At the player's end of a trombone's slide, one piece takes the mouthpiece and holds the fixed upper slide tube.

Distances are from the mouth, along the axis.
- The mouthpiece shank tapers 1:20 on the diameter, from 13.75 mm at 0 to 12.5 mm at 25 mm. It must seal, hold by friction, and come out by hand.
- The slide tube, 14.6 mm outside, begins at 25 mm and must be held firmly and in line.
- A barrel with a 17.1 mm bore is joined round the outside from 21 to 50 mm.
- A brace foot, 14 mm long, is joined on at 13.5 mm. The left hand carries the instrument, up to 2.5 kg, partly by this brace.
- Breath, saliva and sweat; brazing heat when barrel and brace go on.
- 1,500 a year.

Taper and tube socket must share one axis, so both are bored in one piece, turned from nickel silver. It stands saliva and the brazing.

From the mouth, the bore follows the shank exactly, 13.75 to 12.5 mm over 25 mm. With no play, the taper wedges, seals and holds. Behind it the bore steps out to 14.65 mm for another 25 mm. The step is the stop for the slide tube, and 0.05 mm on the diameter lets solder in while keeping the tube straight. The lap gives about 1,150 mm2 of solder.

The outside is a plain 17 mm over the full 50 mm, to suit the barrel's bore and give the brace foot a straight seat. The wall is 1.6 mm at the mouth and just under 1.2 mm over the tube. Both ends have 0.3 mm chamfers. Barrel and brace are brazed on first, and the tube is soft soldered in afterwards.

The part in CadQuery (millimetres):

```python
"""Mouthpiece receiver. The mouth lies at z = 90, and the slide tube's side toward +z."""

import cadquery as cq

TAPER = 1 / 20  # on the diameter: large-shank trombone mouthpiece
INNER = 14.6
ROOT = 17
MOUTH_S = 90
INNER_S = 115
ROOT_S, ROOT_PLAY = INNER_S + 25, 0.05  # the open end of the slide tube's socket, and its play on the diameter
SHANK_TIP = 12.5
SHANK_L = INNER_S - MOUTH_S
SHANK_D = SHANK_TIP + SHANK_L * TAPER

body = (
    cq.Workplane("XY", origin=(0, 0, MOUTH_S))
    .circle(ROOT / 2)
    .extrude(ROOT_S - MOUTH_S)
    .edges("%CIRCLE")
    .chamfer(0.3)
)

bore = (
    cq.Workplane("XZ")
    .polyline([
        (0, MOUTH_S),
        (SHANK_D / 2, MOUTH_S),
        (SHANK_TIP / 2, INNER_S),
        ((INNER + ROOT_PLAY) / 2, INNER_S),
        ((INNER + ROOT_PLAY) / 2, ROOT_S),
        (0, ROOT_S),
    ])
    .close()
    .revolve(360, (0, 0), (0, 1))
)

result = body.cut(bore)
```
